Under the lower impeller of a 4 L bioreactor, this piece spreads up to 4 L/min of air as fine bubbles and must run empty after washing. Measured from the stirrer's axis, an 8 mm supply pipe of 6 mm bore comes in from one side, 25° above level, aimed at a point at 25 mm radius; the blades sweep to 35 mm radius and reach down to 18 mm above that point, and the glass floor lies 36 mm below it. Round caps, 8 mm across with a 5.8 mm spigot, are there to close any open tube end, and 300 pieces a year must stand culture, detergent and 121 °C steam.

Bubbles should rise into the blades, so the air leaves on a circle of 25 mm radius, well inside their 35 mm sweep. An 8 mm 316L tube with a 1 mm wall is bent to that circle over 260°. The radius is about three tube diameters, easy to bend cleanly. Each end runs on straight for 12 mm, so a round cap meets it squarely for welding.

Eight 1 mm holes point up, four on each side of the inlet and 30° apart. They cost little pressure: 66,700 / 6.3 = 10,600 mm/s, or 11 m/s, takes only about 0.5 x 1.2 x 11² = 73 Pa to reach.

A ninth 1 mm hole, underneath at the inlet, lets the ring drain.

The inlet is a 5 mm hole that faces the pipe. It lies within the pipe's 6 mm bore, so the weld round the outside has whole tube wall beneath it. The tube's top stays 14 mm below the blades, and its underside 32 mm above the glass.

The part in build123d (millimetres):

```python
"""Sparger ring."""

from math import cos, radians, sin
from build123d import *

UP = (Align.CENTER, Align.CENTER, Align.MIN)
DOWN = (Align.CENTER, Align.CENTER, Align.MAX)
PIPE_D = 8
PIPE_WALL = 1
PIPE_TURN = 65
RING_R = 25
RING_ARC = 260
RING_STRAIGHT = 12
RING_INLET, GAS_HOLE, GAS_AT = 5, 1, range(30, 130, 30)
PIPE_WAY = (sin(radians(PIPE_TURN)), 0, cos(radians(PIPE_TURN)))  # from the ring up along the supply pipe


def polar(radius, angle, z=0):
    return radius * cos(radians(angle)), radius * sin(radians(angle)), z


def ring_end(side):
    """An end of the sparger ring, looking out."""
    out = Vector(polar(1, side * (RING_ARC / 2 + 90)))
    return Plane(Vector(polar(RING_R, side * RING_ARC / 2)) + out * RING_STRAIGHT, z_dir=out)


GAS_HOLES = [polar(RING_R, side * a) for side in (1, -1) for a in GAS_AT]

with BuildPart() as ring:
    with BuildLine():
        arc = CenterArc((0, 0), RING_R, -RING_ARC / 2, RING_ARC)
        Line(ring_end(-1).origin, arc @ 0)
        Line(arc @ 1, ring_end(1).origin)
    with BuildSketch(ring_end(-1)):
        Circle(PIPE_D / 2)
        Circle(PIPE_D / 2 - PIPE_WALL, mode=Mode.SUBTRACT)
    sweep()
    with Locations(Plane((RING_R, 0, 0), z_dir=PIPE_WAY)):
        Cylinder(RING_INLET / 2, PIPE_D, align=UP, mode=Mode.SUBTRACT)
    with Locations(*GAS_HOLES):
        Cylinder(GAS_HOLE / 2, PIPE_D, align=UP, mode=Mode.SUBTRACT)
    with Locations((RING_R, 0)):  # drains the ring
        Cylinder(GAS_HOLE / 2, PIPE_D, align=DOWN, mode=Mode.SUBTRACT)

result = ring.part
```
